Two identical caps close the sides of a helicopter's tail gearbox, and each holds one bearing of the tail rotor's shaft.

Measured outward from the gearbox's centre, along the shaft:
- Case face at 40 mm, with a 38 mm bore that centres the cap.
- Four M4 threads, 8 mm deep, at ±17 by ±17 mm about the shaft.
- Bearing 12 × 24 × 6 mm with rubber seals on both sides, its outer face at 48 mm. The gearbox behind it is packed with grease. It goes in from inside and must not pass outward.
- The shaft is 12 mm, with a 15 mm spacer tube beside one bearing.
- The case is only 30 mm deep on one side of the shaft. On the two sides square to that one, its face is flat for 24 mm from the shaft's axis, and then rounds off at a 14 mm radius.

Loads are about 400 N across the shaft, from the gear teeth, and 120 N along it. Pesticide mist and washing outside. The build takes 400 a year.

Everything that matters here is round and shares one axis, so the cap is turned from 6061-T6 bar, and only the four screw holes are drilled afterwards in a jig.

A spigot of 37.96 mm, 4 mm long, centres it in the 38 mm bore. The bearing seat is 23.988 mm, a light press fit, and ends in a 2 mm lip with a 19 mm opening. The lip holds the outer ring against outward thrust and clears the 12 mm shaft by 3.5 mm all round. Mist and washing reach the bearing through that gap, so only the bearing's own rubber seals keep water out and grease in; an open or merely shielded bearing must not be fitted.

The bearing sits outside the case's face, half in the flange and half in a 32 mm collar with a 4 mm wall. This puts the two bearings 90 mm apart between centres, which steadies the overhung rotor. Under 400 N the seat sees 400 / (24 × 6) = 2.8 MPa.

The flange is 57 mm across and 5 mm thick: it covers the heads of the M4 screws and stays within the 30 mm side of the case. On the two sides square to that one it overhangs the flat by 4.5 mm, which leaves a gap of up to 0.7 mm over the rounded edges; the screws all clamp on the flat. The cap has no groove for an O-ring, so it goes on with liquid gasket under the whole flange, which closes the joint and fills that gap. Anodising protects it, with the fits masked.

CAD program (CadQuery, mm):

```python
"""Tail bearing cap."""

import cadquery as cq

TIGHT = 0.012  # interference of bearings and dowels: shafts to ISO 286 m5, bores to N6
CLEARANCE = {3: 3.4, 4: 4.5, 5: 5.5, 6: 6.6, 8: 9, 10: 11}  # ISO 273 medium


def tight(d):
    """The bore that a bearing, bush or dowel is pressed into."""
    return round(d - TIGHT, 3)


CAP_SCREWS = [(x, z) for x in (-17, 17) for z in (-17, 17)]

# seat of a 6901
profile = [(tight(24), 36), (37.96, 36), (37.96, 40), (57, 40), (57, 45), (32, 45), (32, 50), (19, 50), (19, 48), (tight(24), 48)]
cap = (
    cq.Workplane("XZ")
    .polyline([(d / 2, h) for d, h in profile])
    .close()
    .revolve(360, (0, 0, 0), (0, 1, 0))
)

# square outside corners
cap = (
    cap.edges("%CIRCLE").edges(cq.selectors.RadiusNthSelector(0)).chamfer(0.4)
    .edges("%CIRCLE").edges(cq.selectors.RadiusNthSelector(-1)).chamfer(0.4)
    .faces("<Z").edges("%CIRCLE").chamfer(0.4)
    .faces(">Z").edges("%CIRCLE").edges(cq.selectors.RadiusNthSelector(-1)).chamfer(0.4)
)

cap = (
    cap.copyWorkplane(cq.Workplane("XY", origin=(0, 0, 45)))
    .pushPoints(CAP_SCREWS)
    .hole(CLEARANCE[4], 5)
)

result = cap
```
